A small lever swings a tape drive's leader block into the cartridge's door and back. Sizes in mm from its pivot's axis and the deck; axes turn with the lever, and positions are for the parked state.

- Pivot: screw shoulder 3 diameter, 2.5 high; head 4.5x1.
- Block's peg: 2 diameter, at (−2.56,−7.04), tip z 4.35. Hold it through 72° clockwise, then let it leave toward the pivot and return.
- Drive: a finger, z 1.4 to 2.3, pushes 7.5 mm in direction 96°, its centre line 5.5 left of the pivot. Rated force 41 N.
- Return: spring from a post (5.4,32.4), z 1.3. Rest post, 2.4 diameter, (3.8,−6.6), up to z 3.8.
- The leader pin's end sweeps over the lever at z 4.15, but not over the peg's side.
- A roller hangs above at z 5.75.
- 20,000 a year.

There is only 4.15 mm between deck and leader pin, and the lever must run without wear on a steel shoulder. It is moulded in acetal.

The plate is 0.9 mm thick, with its top at z 3.5. A well sinks the screw's head to the same level, so the pin passes 0.65 mm above both. Only the channel for the peg stands higher, to z 5.45, and it lies to one side. The channel is 2.4 mm wide and open at its ends, so the block can slide out.

The finger's 7.5 mm has to give 72° plus the channel's play. A push peg at 6.2 mm radius does it: 73.5° needs a chord of 2 x 6.2 x sin 36.75° = 7.4 mm. The peg is 3 mm thick. At the rated force it bends by 41 N x 0.75 mm, about 12 MPa.

The channel's wall has to stand that force too. If the block jams, the wall behind its peg takes up to 41 x 6.2 / 7.2 = 35 N. With the channel's floor level with the plate, this would act about 1.4 mm above it. The peg stands only 0.7 mm from the wall's outer end, so about 0.7 + 1.4 = 2.1 mm of the wall's length would carry it. At 1 mm thickness that would be 35 x 1.4 x 6 / 2.1 = 140 MPa, and acetal yields at about 65 MPa. So this wall is 1.6 mm thick, with the extra on the side away from the peg, and the floor between the channel's walls rises to z 4.1, 0.25 mm below the peg's tip. The force then acts 0.8 mm above the floor, on about 1.5 mm of the wall: 35 x 0.8 x 6 / (1.5 x 1.6²) = 44 MPa. The leader pin still passes beside it.

The spring's peg sits at 7 mm radius, where the pull keeps a lever of more than 5 mm over the whole swing.

The model, in FreeCAD:

```python
"""Retractor. Holds the parked block by its lower peg, and swings it into the cartridge's door."""

import FreeCAD as App
import Part
from FreeCAD import Vector
from math import cos, radians, sin


def polar(r, angle, about=(0, 0)):
    return about[0] + r * cos(radians(angle)), about[1] + r * sin(radians(angle))


DECK = 8
CARTRIDGE_H = 21.5
PAD_Z = 11
SHOULDER = (3, 2.5)
SHOULDER_HEAD = (4.5, 1)
TAPE_Z = PAD_Z + CARTRIDGE_H / 2
PIN_FLOOR = TAPE_Z - 20.5 / 2  # what the LTO leader pin (3.2 x 19.2) passes over ends at this height
ARM = 46
PEG_BEHIND = 9
PEG_R, PEG_ANGLE = 2 * ARM * sin(radians(PEG_BEHIND / 2)), 270 - PEG_BEHIND / 2
PUSH_PEG, SPRING_PEG = (6.2, 230), (7, 42)  # on the retractor: radius and angle
CHANNEL_W = 6.2
RETRACTOR_WELL = (SHOULDER_HEAD[0] + 0.4, SHOULDER[1] - 0.2)
ROLLER_H = 16
ROLLER_Z = TAPE_Z - ROLLER_H / 2

TAIL_PEG = polar(PEG_R, PEG_ANGLE)
LOW_PEG, LOW_PEG_D = polar(2, PEG_ANGLE - 90, TAIL_PEG), 2
CHANNEL_ENDS, CHANNEL_GAP, CHANNEL_WALL = (-3.7, 0.7), LOW_PEG_D + 0.4, 1
PUSH_WALL, CHANNEL_FLOOR = 1.6, 4.1  # the wall that pushes the peg is thicker, and the floor ends just below the peg's tip

low, floor, top = 2.6, PIN_FLOOR - DECK, ROLLER_Z - DECK - 0.3


def track(r, angle, width):
    """A flat arm from the pivot to a peg at this radius and angle."""
    a, b = Vector(0, -width / 2, low), Vector(r, -width / 2, low)
    c, d = Vector(r, width / 2, low), Vector(0, width / 2, low)
    outline = Part.Wire([
        Part.LineSegment(a, b).toShape(),
        Part.Arc(b, Vector(r + width / 2, 0, low), c).toShape(),
        Part.LineSegment(c, d).toShape(),
        Part.LineSegment(d, a).toShape(),
    ])
    arm = Part.Face(outline).extrude(Vector(0, 0, floor - low))
    arm.rotate(Vector(0, 0, 0), Vector(0, 0, 1), angle)
    return arm


def channel(z0, width, shift=0):
    """A block along the channel, from z0 to the top, shifted toward the wall that pushes."""
    block = Part.makeBox(
        CHANNEL_ENDS[1] - CHANNEL_ENDS[0], width, top - z0,
        Vector(CHANNEL_ENDS[0], shift - width / 2, z0),
    )
    block.rotate(Vector(0, 0, 0), Vector(0, 0, 1), PEG_ANGLE)
    block.translate(Vector(*LOW_PEG, 0))
    return block


retractor = (
    Part.makeCylinder(3.7, floor - low, Vector(0, 0, low))
    .fuse(track(PEG_R, PEG_ANGLE, CHANNEL_W))
    .common(Part.makeCylinder(8.5, top))
)
for peg in (PUSH_PEG, SPRING_PEG):
    retractor = retractor.fuse(track(*peg, 3.6))

walls = channel(low, CHANNEL_GAP + CHANNEL_WALL + PUSH_WALL, (PUSH_WALL - CHANNEL_WALL) / 2)
retractor = retractor.fuse(walls).cut(channel(CHANNEL_FLOOR, CHANNEL_GAP))

for point, d, end in (
    ((0, 0), 7.2, 0),
    (polar(*PUSH_PEG), 3, 0.6),
    (polar(*SPRING_PEG), 1.6, 0.1),
):
    boss = Part.makeCylinder(d / 2, low - end, Vector(*point, end))
    retractor = retractor.fuse(boss)

well_d, well_z = RETRACTOR_WELL
retractor = retractor.cut(
    Part.makeCylinder((SHOULDER[0] + 0.15) / 2, floor)
).cut(
    Part.makeCylinder(well_d / 2, floor - well_z, Vector(0, 0, well_z))
)

result = retractor.removeSplitter()
Part.show(result)
```
